A cabinet lock's lever lies flush in its case, springs out 35° when a bolt frees it, then turns a spindle 90° while clearing the case's face. Distances are down the handle and out (+) from the hinge axis.

- Recess: 27 mm wide, ending 125 down; floor at -3.7.
- Flush face: radii 1,300 mm along and 90 across, highest (+6.8) at 43.5 down.
- Hinge: 3 mm pin; spindle slot 17.9 mm wide, its floor at -5.4. The spindle's round head takes the place of the recess floor to 17 down. A spring round the pin, 7.3 mm long, pushes the lever out; folded, its arm of 1.1 mm wire ends 9.3 down, at -2.4.
- Lift stop: spindle edge 2.5 down, about +6.
- Floor slot: 12.4 mm wide, 116.1 to 124.3 down.
- Bolt nose: 6 mm wide, 116.1 to 119.9 down, at -17.4 to -21.4. The trough it slides in has its floor at -27.4. The lever must push it aside when closing; no wire may reach its tip.
- Magnet 3 x 2 mm, 79.5 down, facing the door.
- Loads at the end: 250 N outward locked, 150 N raised; 12 N m turning.
- 12,000 a year.

Hand feel, strength and a crowned face with much detail behind it point to die-cast zinc, powder coated. Only the hinge eyes are drilled afterwards, in line.

The grip is a hollow shell: a 2.5 mm face and 2 mm sides. Two lugs, each 4.9 mm wide, fill the spindle's slot and leave 7.8 mm between them for the spring. At the 35° stop the heel bears only about 6 mm from the pin, so 150 N becomes 150 x 120 / 6 = 3 kN. The eyes then see 68 MPa on 44 mm², and the 9.9 mm deep lugs behind them about 112 MPa in bending.

The catch reaches through the floor slot. Its end tapers to 6.2 mm, which finds the slot and wedges the bolt back. The bolt's nose enters a 7.2 mm wide pocket closed at the back by 1.5 mm, so a wire cannot push the nose out. Near the hinge the sides are cut away, so the raised lever turns over the face.

The part in FreeCAD (millimetres):

```python
"""Lever, folded, in the handle's axes: x across, y up from the handle's lower end, z out from the door.

The hinge axis, from which the brief measures, lies at y = 159.5, z = 31.2.
"""

import math

import FreeCAD as App
import Part
from FreeCAD import Vector

LENGTH, WIDTH, HEIGHT = 240, 38, 38
HOUSING_Z = 12
WALL = 2
DRAFT = 0.6
FLOOR_Z = HOUSING_Z + WALL
CROWN_Y, ALONG_R, ACROSS_R = 116, 1300, 90
PIVOT_Y = 155.5
LEVER_W = 26
LEVER_GAP = 3
LEVER_TIP = 35
LEVER_CORNER = 2.5
LEVER_EDGE = 0.4
LEVER_TOP, HEAD_EDGE = PIVOT_Y - LEVER_GAP / 2, PIVOT_Y + LEVER_GAP / 2
LIFT = 35
HINGE_Y, HINGE_Z = PIVOT_Y + 4, 31.2
PIN_HOLE = 3.1
WELL_Z = 24.4
SKIRT_Z = 28
LEVER_T = 2.5
LUG_IN, LUG_OUT, EYE_R, NECK = 3.9, 8.8, 3.8, 5.1
SWING_CLEAR = 7  # the raised lever's sides stand this far in front of the hinge
WIRE = 1.1
COIL_R = 3.35
ARM_SLOPE = 35
ARM_L = 9
CATCH_Y, CATCH_W, CATCH_Z, CATCH_TIP_W, CATCH_RELIEF = (37.7, 42.5), 11.2, 5.7, 6.2, 0.8
NOSE_Y = 39.6
NOSE_W = 6
NOSE_H = 4
RAMP_RUN, RAMP_RISE = 1.6, 3.4
BOLT_Y = (43.4, 59.8)
SLIDE_GAP = 0.15
BOLT_TOP = FLOOR_Z - SLIDE_GAP
MAGNET_D, MAGNET_H, LEVER_MAGNET_Y = 3, 2, 80


def sin(angle):
    return math.sin(math.radians(angle))


def cos(angle):
    return math.cos(math.radians(angle))


def polar(r, angle):
    return Vector(0, r * cos(angle), r * sin(angle))


def outline(width, ys, z, radii=(0, 0)):
    """A rectangle on height z, its corners rounded with one radius at each end y."""
    x = width / 2
    (y0, y1), (r0, r1) = ys, radii
    corners = [
        [Vector(cx + r * cos(a), cy + r * sin(a), z) for a in (start, start + 45, start + 90)]
        for cx, cy, r, start in (
            (x - r0, y0 + r0, r0, -90),
            (x - r1, y1 - r1, r1, 0),
            (r1 - x, y1 - r1, r1, 90),
            (r0 - x, y0 + r0, r0, 180),
        )
    ]
    edges = []
    for corner, following in zip(corners, corners[1:] + corners[:1]):
        if not corner[0].isEqual(corner[2], 1e-6):
            edges.append(Part.Arc(*corner).toShape())
        edges.append(Part.LineSegment(corner[2], following[0]).toShape())
    return Part.Wire(edges)


def block(width, ys, z0, z1, radii=(0, 0), draft=DRAFT):
    """A drafted pad or pocket between two heights y, full size on z0, drawn with draft to z1."""
    inset = abs(z1 - z0) * math.tan(math.radians(draft))
    end_radii = [max(r - inset, 0) for r in radii]
    return Part.makeLoft(
        [outline(width, ys, z0, radii), outline(width - 2 * inset, grown(ys, -inset), z1, end_radii)],
        True,
        True,
    )


def grown(ys, by):
    return ys[0] - by, ys[1] + by


def crown(depth=0):
    """All that lies behind the face, lowered by depth. The face is crowned along and across."""
    x, y = WIDTH, 0.6 * LENGTH
    sag = x**2 / (2 * ACROSS_R)
    sections = []
    for along in (-y, -y / 2, 0, y / 2, y):
        origin = Vector(0, CROWN_Y + along, HEIGHT - depth - along**2 / (2 * ALONG_R))
        left, right = origin + Vector(-x, 0, -sag), origin + Vector(x, 0, -sag)
        arch = Part.BezierCurve()
        arch.setPoles([left, origin + Vector(0, 0, sag), right])
        rest = Part.makePolygon(
            [right, origin + Vector(x, 0, -2 * HEIGHT), origin + Vector(-x, 0, -2 * HEIGHT), left]
        )
        sections.append(Part.Wire([arch.toShape()] + rest.Edges))
    return Part.makeLoft(sections, True, False, False, 8)


def round_top(shape, r):
    top = max(shape.Faces, key=lambda face: face.CenterOfMass.z)
    return shape.makeFillet(r, top.Edges)


HINGE = Vector(0, HINGE_Y, HINGE_Z)
ROOF_EDGE = HEAD_EDGE - HINGE_Y


def across(wire, half):
    """A profile drawn about the hinge axis, extruded by half to each side."""
    return Part.Face(wire).translated(HINGE - Vector(half, 0, 0)).extrude(Vector(2 * half, 0, 0))


def folded(along, out):
    """Where a point of the raised lever lies when it is folded."""
    return Vector(0, along * cos(LIFT) - out * sin(LIFT), along * sin(LIFT) + out * cos(LIFT))


HEEL_SLOPE = 90 + LIFT - 5  # the face from notch to heel stops on the top of the spindle's roof, far from the pin
NOTCH = folded(ROOF_EDGE - 0.14, EYE_R)
HEEL = NOTCH + polar((LEVER_TOP - HINGE_Y - NOTCH.y) / cos(HEEL_SLOPE), HEEL_SLOPE)
LUG_TOP = HEIGHT - 2 - HINGE_Z


def lug_blank():
    eye = [polar(EYE_R, a) for a in (-70, 10 + LIFT / 2, 90 + LIFT)]
    rest = Part.makePolygon(
        [
            eye[2],
            NOTCH,
            HEEL,
            Vector(0, HEEL.y, LUG_TOP),
            Vector(0, -45, LUG_TOP),
            Vector(0, -45, LUG_TOP - 1),
            Vector(0, -24, -1.5),
            Vector(0, -12.5, -3),
            Vector(0, -10, -NECK),
            Vector(0, -2, -NECK),
            eye[0],
        ]
    )
    blank = across(Part.Wire([Part.Arc(*eye).toShape()] + rest.Edges), LUG_OUT + 1)
    notch_edge = min(blank.Edges, key=lambda edge: (edge.CenterOfMass - HINGE - NOTCH).Length)
    return blank.makeFillet(0.6, [notch_edge])


def catch_window():
    """The pocket for the bolt's nose. It is blind, so that no wire can push the nose back."""
    height = NOSE_H + 1.2
    window = block(
        NOSE_W + 1.2, (-height / 2, height / 2), 0, BOLT_Y[0] - NOSE_Y + 0.4, (0.4, 0.4), draft=1
    )
    window.rotate(Vector(0, 0, 0), Vector(1, 0, 0), 90)
    return window.translated(Vector(0, BOLT_Y[0], BOLT_TOP - NOSE_H - 0.2 + height / 2))


def lever_lugs():
    ys = (LEVER_TOP - 50, HINGE_Y + 10)
    lugs = (
        lug_blank()
        .common(block(2 * LUG_OUT, ys, HEIGHT - 1, WELL_Z))
        .cut(block(2 * LUG_IN, ys, WELL_Z, HEIGHT))
    )
    # web on which the spring's arm presses
    seat = polar(COIL_R + WIRE / 2, 90 + ARM_SLOPE)
    tip, end = seat - polar(ARM_L - 1, ARM_SLOPE), seat - polar(ARM_L + 0.4, ARM_SLOPE)
    web = across(
        Part.makePolygon(
            [
                HEEL,
                Vector(0, HEEL.y, LUG_TOP),
                Vector(0, end.y - 1.1, LUG_TOP),
                Vector(0, end.y - 1, end.z),
                end,
                tip,
                NOTCH + polar(0.8, HEEL_SLOPE),
                HEEL,
            ]
        ),
        LUG_IN + 0.5,
    )
    return lugs.fuse(web).removeSplitter()


def lever_catch():
    """Its tapered end finds the slot and is the ramp for the bolt."""
    top, root = HEIGHT - 3.5, CATCH_Z + RAMP_RISE
    draw_in = (top - root) * math.tan(math.radians(DRAFT))
    root_ys = grown(CATCH_Y, 0.27 - draw_in)
    tip_ys = (CATCH_Y[0] + CATCH_RELIEF, CATCH_Y[1] - RAMP_RUN)
    ramp = Part.makeLoft(
        [outline(CATCH_TIP_W, tip_ys, CATCH_Z), outline(CATCH_W + 0.6 - 2 * draw_in, root_ys, root)],
        True,
        True,
    )
    return (
        block(CATCH_W + 0.6, grown(CATCH_Y, 0.27), top, root)
        .fuse(ramp)
        .cut(catch_window())
        .fuse(block(CATCH_W, (LEVER_TIP + 1, CATCH_Y[0]), top, SKIRT_Z))  # joins it to the lever's end wall
        .removeSplitter()
    )


def lever_casting():
    hollow = round_top(
        block(LEVER_W - 2 * WALL, (LEVER_TIP + WALL, HINGE_Y), SKIRT_Z - 1, HEIGHT, (1, 1)).common(
            crown(LEVER_T)
        ),
        0.6,
    )

    # the outline is full size on HEIGHT; the blank starts 1 mm higher, clear of the crown
    more = math.tan(math.radians(DRAFT))
    blank = block(
        LEVER_W + 2 * more,
        grown((LEVER_TIP, LEVER_TOP), more),
        HEIGHT + 1,
        SKIRT_Z,
        (LEVER_CORNER + more, 0),
    )
    # the sides pass over the face when the raised lever turns
    swing = across(
        Part.makePolygon(
            [
                folded(-25, SWING_CLEAR),
                folded(-25, -9),
                folded(5, -9),
                folded(5, SWING_CLEAR),
                folded(-25, SWING_CLEAR),
            ]
        ),
        LEVER_W,
    )
    boss_r, boss_h = (MAGNET_D + 2.4) / 2, HEIGHT - 1.5 - SKIRT_Z
    magnet_boss = Part.makeCone(
        boss_r - boss_h * math.tan(math.radians(DRAFT)),
        boss_r,
        boss_h,
        Vector(0, LEVER_MAGNET_Y, SKIRT_Z),
    )
    magnet_hole = Part.makeCylinder((MAGNET_D + 0.1) / 2, MAGNET_H, Vector(0, LEVER_MAGNET_Y, SKIRT_Z))
    return (
        round_top(blank.common(crown()), LEVER_EDGE)
        .cut(hollow)
        .cut(swing)
        .fuse(lever_lugs())
        .fuse(lever_catch())
        .fuse(magnet_boss)
        .cut(magnet_hole)
    )


pin_hole = Part.makeCylinder(PIN_HOLE / 2, LEVER_W, HINGE - Vector(LEVER_W / 2, 0, 0), Vector(1, 0, 0))

result = lever_casting().cut(pin_hole).removeSplitter()
Part.show(result)
```
